In a leg brace's linear actuator, two motors drive one ball screw by toothed belts. This plate holds the motors and lines up the block at the screw's far end.

Datum: the screw's axis, x to the left, y backward.
- Screw: 12 mm, passes through freely.
- Motors: 27.8 mm across, at (-47.5, 0.8) and (-49.2, 30.7). Each has a 10 mm pilot and two M2.5 screws 19 mm apart, square to the line to the screw. Each needs 1 mm of travel either way along that line for its belt.
- Three spacers to the bearing block, with 6 mm spigots 4 mm long, at (24, -11), (19, 19) and (-25, 7). They centre the plate, and an M4 screw from the motors' side, through each spigot's hole, draws it tight on them.
- A chassis plate, 28 mm wide, lies against the front at y = -16. It has M3 screws at x = ±4.5 and 3 mm dowels at x = ±10.5.
- Loads: 0.16 N m from each motor and 1.3 N m of nut reaction through the chassis plate.
- Low weight; 100 a year.

The plate has to keep three things in line: spacers, motors and chassis plate. I mill it from 7075 plate, so that pilot slots and spigot holes come from one set-up.

The front edge sets the thickness. It takes M3 threads and 3 mm dowels, and 6 mm leaves 1.5 mm of metal on either side of them. The dowel holes are reamed together with the chassis plate, because separately drilled holes would not line up the far block.

Each motor gets a 10.2 mm slot for its pilot and two 2.9 mm slots for its screws, all parallel to the line to the screw and giving ±1 mm. The motor can slide in, take its belt and be drawn tight.

The outline is a band drawn round the motor screws, the spacers and the front edge, pressed in where nothing is held. The screw passes through a 14 mm hole. Three more holes, of 14, 10 and 10 mm, only take out weight.

The model, in OpenSCAD:

```openscad
// Motor plate.

$fn = 96;
eps = 0.01;

SIDES = [-1, 1];
LEAD_IN = 0.4;
CLEAR = 2.9;  // clearance hole, M2.5
CHASSIS_HALF = 16;
CHASSIS_WIDE = 28;
BLOCK_SCREW_X = 4.5;
BLOCK_DOWEL_X = 10.5;
BLOCK_DOWEL = 3;
MOTOR_PLATE_Z = [-59, -53];
PLATE_POSTS = [[24, -11], [19, 19], [-25, 7]];
PLATE_EAR_R = 5;
SPACER_SPIGOT = 6;
SCREW_D = 12;
MOTOR_PILOT = 10;
MOTOR_SCREWS = 19;
BELT_PITCH = 2;
MOTOR_TEETH = 16;
SCREW_TEETH = 64;
BELT_TEETH = [90, 100];
BELT_TAKE_UP = 1;
MOTOR_WAYS = [179, 148];

function heading(a, b) = atan2(b[1] - a[1], b[0] - a[0]);

// A point at radius and angle, moved along the tangent there.
function polar(radius, angle, about = [0, 0], along = 0) =
    about + radius * [cos(angle), sin(angle)] + along * [-sin(angle), cos(angle)];

function pitch_r(teeth) = teeth * BELT_PITCH / (2 * PI);

function belt_centres(belt_teeth, big, small) =
    let (free = (belt_teeth - (big + small) / 2) * BELT_PITCH)
    (free + sqrt(pow(free, 2) - 8 * pow(pitch_r(big) - pitch_r(small), 2))) / 4;

BELT_CENTRES = [for (teeth = BELT_TEETH) belt_centres(teeth, SCREW_TEETH, MOTOR_TEETH)];
MOTORS = [for (i = [0, 1]) polar(BELT_CENTRES[i], MOTOR_WAYS[i])];

// The angle at which a band leaves circle a (centre, radius) for circle b.
function normal(a, b) = heading(a[0], b[0]) - 90 + asin((a[1] - b[1]) / norm(b[0] - a[0]));

// The face inside a band drawn anticlockwise round circles (centre, radius); one of negative radius presses it in.
module girdle(circles) {
    n = len(circles);
    polygon([
        for (i = [0 : n - 1])
            let (
                here = circles[i],
                before = normal(circles[(i + n - 1) % n], here),
                after = normal(here, circles[(i + 1) % n]),
                turn = ((after - before) % 360 + 360) % 360 - (here[1] < 0 ? 360 : 0),
                steps = max(2, ceil(abs(turn) * $fn / 360))
            )
            for (k = [0 : steps]) polar(here[1], before + turn * k / steps, here[0])
    ]);
}

// A hole's room, going down from z = 0; with point it ends in a drill's cone.
module bore(d, depth, point = false) {
    translate([0, 0, -depth]) cylinder(d = d, h = depth + eps);
    if (point)
        rotate_extrude()
            polygon([[0, -depth + eps], [d / 2, -depth + eps], [d / 2, -depth], [0, -depth - d / 2 / tan(59)]]);
}

// A blind thread's room: the tap drill goes three pitches further.
module tapped(d, depth) {
    core = d - PITCH;
    rotate_extrude()
        polygon([
            [0, eps], [d / 2, eps], [d / 2, -depth], [core / 2, -depth],
            [core / 2, -depth - 3 * PITCH], [0, -depth - 3 * PITCH - core / 2 / tan(59)]
        ]);
}

// A bearing or bush seat's room, with its lead-in.
module seat(d, depth) {
    rotate_extrude()
        polygon([
            [0, eps], [d / 2 + LEAD_IN, eps], [d / 2 + LEAD_IN, 0],
            [d / 2, -LEAD_IN], [d / 2, -depth], [0, -depth]
        ]);
}

PITCH = 0.5;  // M3

EDGE_THREAD = 6;
EDGE_SEAT = 7;

// Where the chassis plate's screws or dowels enter the front of a block.
module edge_places(x, z) {
    for (s = SIDES)
        translate([s * x, -CHASSIS_HALF, z]) rotate([90, 0, 0]) children();
}

module edge_holes(thick) {
    edge_places(BLOCK_SCREW_X, thick / 2) tapped(3, EDGE_THREAD);
    edge_places(BLOCK_DOWEL_X, thick / 2) bore(BLOCK_DOWEL, EDGE_SEAT, point = true);
}

// the screw's way, and three to lighten the plate
PLATE_HOLES = [[[0, 0], SCREW_D + 2], [[17, 3], 14], [[-23, -6], 10], [[-11, 14], 10]];

module motor_plate_outline() {
    motor_r = MOTOR_SCREWS / 2 + 3.5;
    girdle([
        [PLATE_POSTS[0], PLATE_EAR_R],
        [PLATE_POSTS[1], PLATE_EAR_R],
        [[-24, 34], -11],
        [MOTORS[1], motor_r],
        [MOTORS[0], motor_r],
        [[-CHASSIS_WIDE / 2, PLATE_EAR_R - CHASSIS_HALF], PLATE_EAR_R]
    ]);
}

module slot(at, turn, wide) {
    translate(at) rotate(turn)
        hull()
            for (s = SIDES) translate([s * BELT_TAKE_UP, 0]) circle(d = wide);
}

// For each motor's pilot, then for its screws: the motor slides to take the belt on, and to tension it.
module motor_slots() {
    for (i = [0, 1]) {
        slot(MOTORS[i], MOTOR_WAYS[i], MOTOR_PILOT + 0.2);
        for (s = SIDES)
            slot(polar(BELT_CENTRES[i], MOTOR_WAYS[i], along = s * MOTOR_SCREWS / 2), MOTOR_WAYS[i], CLEAR);
    }
}

thick = MOTOR_PLATE_Z[1] - MOTOR_PLATE_Z[0];

difference() {
    linear_extrude(thick) motor_plate_outline();
    translate([0, 0, -eps]) linear_extrude(thick + 2 * eps) motor_slots();
    for (hole = PLATE_HOLES)
        translate([hole[0][0], hole[0][1], thick]) bore(hole[1], thick + eps);
    for (at = PLATE_POSTS)
        translate([at[0], at[1], thick]) seat(SPACER_SPIGOT, thick + eps);
    edge_holes(thick);
}
```
